Air at up to 6.9 bar pushes this piston along a 12 mm hard-anodised bore, 37.5 mm each way, with 78 N. It fastens to the end of an 8 mm rod that is tapped M4, 8.4 deep, and its outer face must lie 10 mm beyond the rod's end to give the right stroke. It carries a U-cup seal of 12 x 8 x 2.4 mm, and in its outer face a urethane bumper ring, 8 x 4 x 3 mm, which must stand 1 mm proud. At the inner end of travel the bore is slotted up to 3 mm outward from the piston's inner face, and the seal must not touch that slot. The last piston is fitted with the rod already in the bore, so it can be reached only from the end. The yearly need is 1,200.

At 1,200 a year this is bar work, and C360 brass cuts fast and slides well on an anodised bore. The body is 11.9 mm, so it guides the rod with 0.05 mm of room all round, and the lip seal closes that gap. Its groove starts 4.2 mm from the inner face, which keeps the seal 1.2 mm clear of the slot.

An M4 stud, 7 long, is turned in one with the body, so there is no loose screw. A relief of 3 mm below the shoulder lets the piston seat square on the rod; the air always presses it that way, so the stud only has to hold it in place.

The only way in is through the bumper's 4 mm hole. A 3 mm hexagon socket, broached 3.5 deep below the bumper's seat, takes a key through the ring. The seat is 7.7 wide and 2 deep: the 8 mm ring is held by its own squeeze and stands out by 1 mm.

The part in CadQuery (millimetres):

```python
"""Piston."""

import math
import cadquery as cq

LEAD = 0.3  # lead-in chamfers
PISTON_D, PISTON_L, PISTON_EDGE, STUD_L, STUD_RELIEF = 11.9, 10, 0.5, 7, (3, 1.6)
SEAL_GROOVE_D, SEAL_GROOVE_W, SEAL_GROOVE_Z = 8, 2.8, 5.6
BUMPER_SEAT_D = 7.7
BUMPER_SEAT = 2
KEY_AF, KEY_DEPTH, KEY_PILOT = 3, 3.5, (3.1, 4.8)  # a hexagon key reaches each piston through its bumper


def turned(*points, z=0):
    """A solid of revolution about z through (radius, z) points."""
    return (
        cq.Workplane("XZ", origin=(0, 0, z))
        .polyline(points)
        .close()
        .revolve(360, (0, 0, 0), (0, 1, 0))
    )


def passage(d, depth, z):
    """A drilled blind hole with the drill's point."""
    return turned((0, 0), (d / 2, 0), (d / 2, -depth), (0, -depth - d / 2 * math.tan(math.radians(20))), z=z)


def hex_socket(across, depth, z):
    r = across / math.sqrt(3)
    corners = [(r * math.cos(math.radians(a)), r * math.sin(math.radians(a))) for a in range(0, 360, 60)]
    return cq.Workplane("XY", origin=(0, 0, z)).polyline(corners).close().extrude(-depth)


stud = turned(
    (0, 0),
    (STUD_RELIEF[0] / 2, 0),
    (STUD_RELIEF[0] / 2, -STUD_RELIEF[1]),
    (2, -STUD_RELIEF[1]),
    (2, 0.5 - STUD_L),
    (1.5, -STUD_L),
    (0, -STUD_L),
)

seal_groove = (
    cq.Workplane("XY", origin=(0, 0, SEAL_GROOVE_Z - SEAL_GROOVE_W / 2))
    .circle(PISTON_D)
    .circle(SEAL_GROOVE_D / 2)
    .extrude(SEAL_GROOVE_W)
)

piston = (
    cq.Workplane("XY")
    .circle(PISTON_D / 2)
    .extrude(PISTON_L)
    .edges("%CIRCLE")
    .chamfer(PISTON_EDGE)
    .faces(">Z")
    .workplane(origin=(0, 0, PISTON_L))
    .hole(BUMPER_SEAT_D, BUMPER_SEAT)
    .faces(">Z")
    .edges(cq.selectors.RadiusNthSelector(0))
    .chamfer(LEAD)
    .union(stud)
    .cut(seal_groove)
    .cut(passage(*KEY_PILOT, z=PISTON_L - BUMPER_SEAT))
    .cut(hex_socket(KEY_AF, KEY_DEPTH, z=PISTON_L - BUMPER_SEAT))
)

result = piston
```
